In a model glider, a brushless motor has to be held on the end of a plywood stick inside a foam pylon. This part joins the two. The datum is the motor's mounting face, on the shaft's axis.

- Motor base: 27.7 mm in diameter, with M3 holes 4.5 mm deep in two crossed pairs, 19 and 16 mm apart.
- Four 4 mm vents lie on a 10 mm radius, midway between the holes. Cooling air must reach them through this part.
- The shaft and its 6 mm clip stand up to 2 mm out of the face.
- The stick is 9 mm square and ends 3.5 mm from the face. A 2.2 mm pilot hole crosses it 14 mm from the face.
- Room in the foam, from the face toward the stick: 31.2 mm in diameter for the first 3.1 mm, then 28 mm in diameter up to 22.5 mm from the face.
- Loads: 5.9 N of thrust toward the stick, and 0.12 N·m of torque.
- The motor gets warm, and the part cannot be reached after assembly.
- Yearly need: 10,000.

A flange and a deep square socket in one piece suit injection moulding. Glass-filled nylon stays stiff beside a warm motor.

The flange is 31 mm across and 3 mm thick. Only the holes 19 mm apart are used, because screw heads on the 16 mm pair would hit the socket's walls. Four curved windows, 4.4 mm wide on an 11 mm radius, lie over the motor's vents. A 7 mm hole in the middle clears the shaft's clip.

The socket holds 18 mm of the stick. It is 9.3 mm square at the flange and opens to 9.7 mm at its mouth, so the core draws out. Its walls are 1.6 to 2 mm thick. The square takes the torque: 0.12 N·m across 9 mm is 13 N.

One wall has a 3.1 mm hole, 14 mm from the face. A self-tapping screw through it bites into the stick and keeps the socket from sliding off.

The model, in CadQuery:

```python
"""Motor socket. Its origin is on the face that takes the motor."""

import math

import cadquery as cq

CUT_FIT = 0.3  # play of a laser-cut piece
PLY = 3
MOTOR_HOLES = (19, 16)
STICK = 3 * PLY
FLANGE_D = 31
FLANGE_T = 3
SOCKET_W = 13
SOCKET_L = 21.5
CROSS_SCREW_S = -14
CROSS_HOLE = 3.1
AIR_R, AIR_W, AIR_ARC = 11, 4.4, (35, 32)  # windows in the flange, over the motor's vents: start and sweep in degrees
CLIP_ROOM_D = 7
DRAFT = 0.6


def polar(r, angle):
    """A point at a radius and an angle in degrees."""
    a = math.radians(angle)
    return r * math.cos(a), r * math.sin(a)


depth = SOCKET_L - FLANGE_T

flange = cq.Workplane("XY").circle(FLANGE_D / 2).extrude(-FLANGE_T)
sleeve = (
    cq.Workplane("XY", origin=(0, 0, -SOCKET_L))
    .placeSketch(cq.Sketch().rect(SOCKET_W - 0.2, SOCKET_W - 0.2).vertices().fillet(1.5))
    .extrude(depth, taper=-DRAFT)
)

stick_w = STICK + CUT_FIT
mouth_w = stick_w + 2 * depth * math.tan(math.radians(DRAFT))
pocket = (
    cq.Workplane("XY", origin=(0, 0, -FLANGE_T))
    .rect(stick_w, stick_w)
    .workplane(offset=-depth)
    .rect(mouth_w, mouth_w)
    .loft(ruled=True)
)

clip_room = cq.Workplane("XY").circle(CLIP_ROOM_D / 2).extrude(-FLANGE_T)
motor_holes = (
    cq.Workplane("XY")
    .rarray(MOTOR_HOLES[0], 1, 2, 1)
    .circle(3.2 / 2)
    .extrude(-FLANGE_T)
)

# One window with round ends, then its mirror images
start, end = AIR_ARC[0], sum(AIR_ARC)
middle = (start + end) / 2
r_in, r_out = AIR_R - AIR_W / 2, AIR_R + AIR_W / 2
tip_r = math.hypot(AIR_R, AIR_W / 2)
tip_angle = math.degrees(math.atan2(AIR_W / 2, AIR_R))
windows = (
    cq.Workplane("XY")
    .moveTo(*polar(r_in, start))
    .threePointArc(polar(r_in, middle), polar(r_in, end))
    .threePointArc(polar(tip_r, end + tip_angle), polar(r_out, end))
    .threePointArc(polar(r_out, middle), polar(r_out, start))
    .threePointArc(polar(tip_r, start - tip_angle), polar(r_in, start))
    .close()
    .extrude(-FLANGE_T)
    .mirror("YZ", union=True)
    .mirror("XZ", union=True)
)

cross_hole = (
    cq.Workplane("YZ", origin=(0, 0, CROSS_SCREW_S))
    .circle(CROSS_HOLE / 2)
    .extrude(SOCKET_W)
)

result = (
    flange.union(sleeve)
    .cut(pocket)
    .cut(clip_room)
    .cut(motor_holes)
    .cut(windows)
    .cut(cross_hole)
)
```
